The foot of a truck's plastic hood needs something firm to be screwed to. The catch is the battery behind it, which slides out forward through the same place when it is changed.

Datum: the truck's centre plane, the hood's inner face and the top of the 25 mm steel deck. Two M6 screws come through the hood 110 mm each side of the centre, 30 mm above the deck, and reach 6.6 mm past its inner face. The battery's path starts 46 mm right of the centre and runs just above the deck. With the battery in place, its foot is 27.6 mm behind the hood's inner face.

Someone may lean on the hood with 500 N. The deck may be tapped. A mechanic should clear the way with one key, from above. 300 a year.

The right-hand hood screw lies in the battery's path, so its support has to come off. I use a loose steel bar that stands on the deck, held by two upright M8 screws 60 mm each side of the centre. Once they are out, the way is clear.

The bar is 270 mm long, 50 mm high and 25 mm deep. It touches the hood's inner face and leaves 2.6 mm to the battery's foot. The length puts 25 mm of steel beyond each hood screw. The M6 threads go right through the depth, so the screws' 6.6 mm are fully held.

Leaning on the hood with 500 N at 30 mm tips the bar with 15 N m. Over 12.5 mm from screw to edge that is 1.2 kN, or 600 N a screw, which is little for M8.

It is sawn from flat bar in S235, drilled and tapped in a jig, and zinc plated.

The part in CadQuery (millimetres):

```python
"""Hood bar. Its origin is the middle of the bar, 12.5 behind the hood's inner face and 25 above the deck; x to the right, y to the rear, z up.
The constants count y from the bumper's front and z from the floor."""

import cadquery as cq

BOTH = (-1, 1)
CLEAR = {3: 3.4, 4: 4.5, 5: 5.5, 6: 6.6, 8: 9, 10: 11, 12: 13.5, 14: 15}


def paired(*points):
    return [(s * x, y) for x, y in points for s in BOTH]


DECK_TOP = 330
HOOD_Y = 6
HOOD_WALL = 4.4
HOOD_SCREWS = paired((110, 360), (170, 728))
HOOD_BAR, HOOD_BAR_SCREWS = (270, 25, 50), paired((60, 23))  # screwed down, so that the battery slides out

HOOD_BAR_AT = cq.Vector(0, HOOD_Y + HOOD_WALL + HOOD_BAR[1] / 2, DECK_TOP + HOOD_BAR[2] / 2)

result = (
    cq.Workplane("XY")
    .box(*HOOD_BAR)
    .pushPoints([(x, y - HOOD_BAR_AT.y) for x, y in HOOD_BAR_SCREWS])
    .circle(CLEAR[8] / 2)
    .cutThruAll()
    .copyWorkplane(cq.Workplane("XZ"))
    .pushPoints([(x, z - HOOD_BAR_AT.z) for x, z in HOOD_SCREWS[:2]])
    .circle(6 / 2)
    .cutThruAll()
)
```
